Trays of small parts are set by hand on this plate, which then carries them under a needle and a curing lamp.

- The tray has a metal frame and 20 places, 5 x 4 at 34 x 52 mm pitch. Parts up to 24 x 36 mm may hang 2 mm below its underside. The lands between places may be drilled to suit.
- The tray must go on one way only, repeat its position, and come off without prying.
- Four standoffs below, 12 mm across with M5 threads, stand at x ±95, y ±122 from the centre.
- A 6 mm frame plate lies on top, with a 180 x 228 mm window. The same screws hold it.
- An M8 x 1 proximity switch with 2 mm range must sense the tray from below.
- Load 100 N; some adhesive and ultraviolet light.
- Quantity: 25 a year.

The plate is milled from aluminium 6061-T6 at 210 x 264 x 6 mm. It reaches past the window all round and covers the standoffs.

Twenty cells of 26 x 38 mm are sunk 3 mm, which leaves 1 mm below the largest hanging parts and 1 mm along each side. Their corners have a 2 mm radius, which clears a square-cornered part of 24 x 36 mm by 0.6 mm; a 3.5 mm radius would overlap it by 0.04 mm. Even without the cell floors, the remaining 80 mm of full-thickness section is strong enough. The bending moment is 100 x 244/8 = 3,050 N mm, and 3,050/(80 x 6²/6) is about 6 MPa.

Ten reamed holes take 3 mm locating pins where the lands cross. One hole is 4 mm further out than its row, so a turned tray will not drop on. The holes are 0.03 mm under size to grip the pins.

Two 22 mm holes at the ends, with 14 mm of each inside the window, let a fingertip push the tray up from below. The switch's thread is in a land between cells, where the tray's metal frame lies over it.

The model, in build123d:

```python
"""Nest."""

from build123d import *

UP = (0, 0, 1)
DOWN = (0, 0, -1)
CUT = Mode.SUBTRACT


def pair(half, middle=0):
    return (middle - half, middle + half)


def grid(xs, ys, zs):
    """All points whose coordinates are these numbers or lists of numbers."""
    xs, ys, zs = (v if isinstance(v, (tuple, list)) else (v,) for v in (xs, ys, zs))
    return [(x, y, z) for x in xs for y in ys for z in zs]


def row(count, pitch, middle=0):
    return [middle + (k - (count - 1) / 2) * pitch for k in range(count)]


CLEARANCE = {3: 3.4, 4: 4.5, 5: 5.5, 6: 6.6}
LEAD_IN = 0.5  # chamfer at the mouth of every fit
DOWEL_TIGHT = 0.03
PLATE_T = 6
NEST_SIZE = (210, 264)
STANDOFFS = grid(pair(95), pair(122), 0)
NEST_ROW = 52
NEST_CELLS, NEST_CELL, NEST_DEEP = grid(row(5, 34), row(4, NEST_ROW), 0), (26, 38), 3
NEST_PIN_ROWS, NEST_PIN_X, NEST_PIN, KEY_PIN_OUT = row(5, NEST_ROW), 51, (3, 12), 4  # the last pin stands further out, so a tray fits one way only
NEST_PINS = grid(pair(NEST_PIN_X), NEST_PIN_ROWS, 0)[:-1] + [(NEST_PIN_X + KEY_PIN_OUT, NEST_PIN_ROWS[-1], 0)]
PUSH_HOLES, PUSH_D = grid(0, pair(111), 0), 22  # a finger pushes the tray up off its pins
NEST_SWITCH_AT, NEST_SWITCH_SIZE = (68, 0), (8, 1, 30)  # thread, pitch, length; it looks up through the nest at a tray's metal frame


def facing(way, points):
    """Places at the points, each with its z pointing that way."""
    return [Location(Plane(p, z_dir=way)) for p in points]


def turned(profile):
    """A solid about z from its (radius, z) outline."""
    return Solid.revolve(Face(Wire.make_polygon([(r, 0, z) for r, z in profile])), 360, Axis.Z)


def rounded(xs, ys, radius=0):
    """A rectangle between two x and two y."""
    with BuildSketch() as shape:
        with Locations((sum(xs) / 2, sum(ys) / 2)):
            Rectangle(abs(xs[1] - xs[0]), abs(ys[1] - ys[0]))
        if radius:
            fillet(shape.vertices(), radius)
    return shape.sketch


def slab(xs, ys, zs, radius=0, mode=Mode.ADD):
    """Extrudes that rectangle between two z."""
    extrude(Plane.XY.offset(min(zs)) * rounded(xs, ys, radius), amount=abs(zs[1] - zs[0]), dir=UP, mode=mode)


def bosses(way, points, profile, mode=Mode.ADD):
    with Locations(*facing(way, points)):
        add(turned(profile), mode=mode)


def holes(way, points, *steps):
    """Sinks a hole of (diameter, depth) steps at each point of a face that looks that way."""
    outline = [(d / 2, -depth) for d, depth in steps]
    bosses(way, points, [(0, 0), *outline] + ([(0, outline[-1][1])] if outline[-1][0] else []), CUT)


def drilled(way, points, d, depth):
    holes(way, points, (d, 0), (d, depth))


def seated(way, points, d, depth, *beyond):
    """An H7 bore with its lead-in, and the steps that follow it."""
    holes(way, points, (d + 2 * LEAD_IN, 0), (d, LEAD_IN), (d, depth), *beyond)


with BuildPart() as nest:
    slab(pair(NEST_SIZE[0] / 2), pair(NEST_SIZE[1] / 2), (0, PLATE_T), 3)
    with BuildSketch(Plane.XY.offset(PLATE_T)):
        with Locations(*NEST_CELLS):
            RectangleRounded(*NEST_CELL, 2)  # clears a square-cornered part
    extrude(amount=-NEST_DEEP, mode=CUT)
    drilled(DOWN, STANDOFFS, CLEARANCE[5], PLATE_T)
    drilled(DOWN, PUSH_HOLES, PUSH_D, PLATE_T)
    seated(UP, [(x, y, PLATE_T) for x, y, _ in NEST_PINS], NEST_PIN[0] - DOWEL_TIGHT, PLATE_T)
    drilled(DOWN, [(*NEST_SWITCH_AT, 0)], NEST_SWITCH_SIZE[0], PLATE_T)

result = nest.part
```
